In the lower part of our turbopump, fixed blade rings of 0.61 mm sheet, Ø169.2, alternate with the rotor's rows. I need the ring that sets their spacing; three go into each pump, 300 a year.

Heights in mm count from the flat land on which one sheet lies, Ø164 to Ø173.9. The next sheet must lie at 10.5, on an equal land. The fixed blades are Ø161 and may rise to 3.5. The rotor's blades, Ø162, run from 4.5 to 9.5 at 42,000 rpm, and want 0.8 to 1.2 of air at their tips.

The ring is lowered over the rotor once the sheet below is in place. A housing with a Ø174 bore then comes down over the stack. A 3 mm rubber ring on top of the whole stack, squeezed to 2.3, holds everything down. It works in high vacuum and is baked at up to 100 °C.

Spacing, tip gap and clamping are all left to one plain ring, 10.4 mm high. It is turned from 6061-T6 tube, since the finished ring is only 11% of a solid disc of its size. The metal stays bare for the vacuum.

The Ø164 bore leaves 1 mm at the rotor's tips and 1.5 mm round the fixed blades. Outside, Ø173.9 leaves 0.05 mm all round in the housing, so the housing slides down over the ring and still keeps it central.

A recess in the underside, Ø170 and 0.51 mm deep, takes the sheet's rim with 0.4 mm of play round it. Without the recess each sheet would lift everything above it by 0.51 mm, and bring the fixed blades ever nearer to the turning ones. Inside the recess, the ring stands on the outer 2.6 mm of the sheet and clamps it. From there up it measures 9.89 mm, which with the sheet's 0.61 mm puts the next sheet at 10.5. The 1.95 mm wide edge outside the recess stays 0.1 mm clear of the land below. Were the recess as deep as the sheet is thick, the edge would stand on the land, and a sheet that is 0.03 mm thin would lie loose by as much.

CAD program (OpenSCAD, mm):

```openscad
// Outlet stator spacer, drawn upside down: z = 0 is its top, the land for the next sheet,
// and the recess of its underside faces up.

$fn = 360;

ROTOR_H = 5;     // height of the outlet rotor row
STATOR_H = 3.5;  // height of the outlet stator row
STACK_BORE = 164;
STATOR_D = 170;
STACK_D = 174;
BLADE_GAP = 1;
STATOR_T = 0.61;
EDGE_GAP = 0.1;  // the edge stays this clear of the land below, so that the ring clamps the sheet

height = ROTOR_H + STATOR_H + 2 * BLADE_GAP;  // from land to land

// Revolves the profile (diameter, z) about z.
module turned(points) {
    rotate_extrude()
        polygon([for (p = points) [p[0] / 2, p[1]]]);
}

turned([
    [STACK_BORE, 0],
    [STACK_D - 0.1, 0],
    [STACK_D - 0.1, height - EDGE_GAP],
    [STATOR_D, height - EDGE_GAP],
    [STATOR_D, height - STATOR_T],
    [STACK_BORE, height - STATOR_T]
]);
```
